Housing of a small air-driven sprue gripper; 500 a year. Depths are from its top face.

- Two jaws, 10 mm thick, swing on 3 x 18 mm pins at ±6.5 mm, depth 5.5. Two more such pins at ±5.25 mm, depth 18.8, stop their opening. A pivot carries up to 200 N.
- A wedge-ended plunger, 12.88 mm in diameter with a 9.9 mm blade, spreads the jaws' tails. From its tip to 0.5 mm behind the blade's shoulders it is only 12.6 mm across. It moves 11.5 mm and must stop with its shoulders at depth 25.
- Behind it run a 15.9 mm guide ring and a lip seal for a 16 mm bore, at 6 bar. A return spring, 15.5 mm across, bears at depth 38.
- A plug with M18 x 1 thread and a 1.5 mm O-ring closes the rear, at depth 81.
- A slit collar of 22 mm bore grips the housing below depth 34, so that it can be turned.

Cylinder, plunger guide and collar seat must share one axis. I turn all three in one chucking from 6061 bar, then mill the head.

The shank is 21.97 mm across for the 22 mm collar, and the head 25 mm with flats 20 mm apart. The 16 mm bore leaves a 3 mm wall. At the O-ring's seat 1.8 mm is left, where 6 bar causes 0.6 x 9.15 / 1.8 = 3 MPa.

A fork 10.2 mm wide and 28 mm deep takes the jaws. The 13 mm guide hole runs 3 mm further up into its cheeks, and the ledges at its end stop the plunger at depth 25.

Each pin is tight in one cheek and slips through the other by 0.03 mm, so pressing it in does not close the fork. Anodising 20 µm thick gives the ring, seal and plunger a hard running face; pin holes and thread are masked.

CAD program (FreeCAD, mm):

```python
"""Gripper body."""

import math
import FreeCAD as App
import Part
from FreeCAD import Vector

FINE = 1.0  # pitch of the plug's thread
REAM_SHORT = 0.5
PIN_PRESS = 0.02
BODY_D, BODY_FLATS, BODY_HEAD, SHANK_D, BODY_L = 25, 20, 34, 22, 81
JAW_T, JAW_PLAY, FORK_DEPTH, FORK_FLAT, FORK_FLARE = 10, 0.2, 28, 20, 15  # the fork's mouths flare to lead the jaws in
PIN_D = 3
PIN_SINK = 3.8
PIN_SLIP = 0.03  # a pin slips through one cheek and is tight only in the other, which lies on the press's anvil
PIVOT_X = 6.5
PIVOT_Z = 5.5
STOP_X = 5.25
STOP_Z = 18.8
BORE_D, BORE_TOP, NOSE_HOLE, NOSE_HOLE_TOP, REAM_STOCK = 16, 38, 13, 25, 0.2  # the hole guides the nose, and its end stops it
GLAND_D = 18.3
GLAND_L = 2.3
PLUG_M = 18
BODY_TAP = 9.5
BODY_TAP_BORE = 11
BORE_LEAD = 1.5


def half_section(points):
    """A turned piece's outline (radius, z), in the XZ plane."""
    return Part.Face(Part.makePolygon([Vector(r, 0, z) for r, z in points + points[:1]]))


PINS = [(way * x, -z) for x, z in ((PIVOT_X, PIVOT_Z), (STOP_X, STOP_Z)) for way in (1, -1)]


def cylinder_mouth():
    """Outline from the body's end inward: the O-ring's gland, the plug's thread, and the slope that leads the lip seal in."""
    core = (PLUG_M - FINE) / 2
    return [(GLAND_D / 2 + 0.2, -BODY_L), (GLAND_D / 2, 0.4 - BODY_L), (GLAND_D / 2, GLAND_L - BODY_L), (PLUG_M / 2, GLAND_L - BODY_L),
            (PLUG_M / 2, BODY_TAP - BODY_L), (core, BODY_TAP - BODY_L), (core, BODY_TAP_BORE - BODY_L), (BORE_D / 2, BODY_TAP_BORE + BORE_LEAD - BODY_L)]


def reamed(d, top):
    """Outline of the upper end of a reamed bore; the reamer stops short of it."""
    return [(d / 2, -top - REAM_SHORT), ((d - REAM_STOCK) / 2, -top - REAM_SHORT), ((d - REAM_STOCK) / 2, -top)]


shank, cheek = (SHANK_D - 0.03) / 2, (JAW_T + JAW_PLAY) / 2
side = [(BODY_D / 2, cheek + (BODY_D - FORK_FLAT) / 2 * math.tan(math.radians(FORK_FLARE))), (FORK_FLAT / 2, cheek)]
side += [(-x, y) for x, y in side[::-1]]

body = half_section([(0, 0), (BODY_D / 2 - 0.5, 0), (BODY_D / 2, -0.5), (BODY_D / 2, -BODY_HEAD), (shank, -BODY_HEAD),
                     (shank, 0.5 - BODY_L), (shank - 0.5, -BODY_L), *cylinder_mouth(), *reamed(BORE_D, BORE_TOP),
                     (NOSE_HOLE / 2, -BORE_TOP), *reamed(NOSE_HOLE, NOSE_HOLE_TOP), (0, -NOSE_HOLE_TOP)])
body = body.revolve(Vector(0, 0, 0), Vector(0, 0, 1), 360)

for y in (BODY_FLATS / 2, -BODY_FLATS / 2 - BODY_D):
    body = body.cut(Part.makeBox(BODY_D, BODY_D, 2 * BODY_HEAD, Vector(-BODY_D / 2, y, -BODY_HEAD)))

outline = side + [(-x, -y) for x, y in side]
fork = Part.Face(Part.makePolygon([Vector(x, y, 0) for x, y in outline + outline[:1]]))
body = body.cut(fork.extrude(Vector(0, 0, -FORK_DEPTH)))

for way, fit in ((-1, -PIN_PRESS), (1, PIN_SLIP)):
    inward = Vector(0, -way, 0)
    for x, z in PINS:
        mouth = Vector(x, way * BODY_FLATS / 2, z)
        body = body.cut(Part.makeCylinder((PIN_D + fit) / 2, BODY_FLATS / 2, mouth, inward))
        body = body.cut(Part.makeCone(PIN_SINK / 2, 0, PIN_SINK / 2, mouth, inward))

result = body.removeSplitter()
Part.show(result)
```
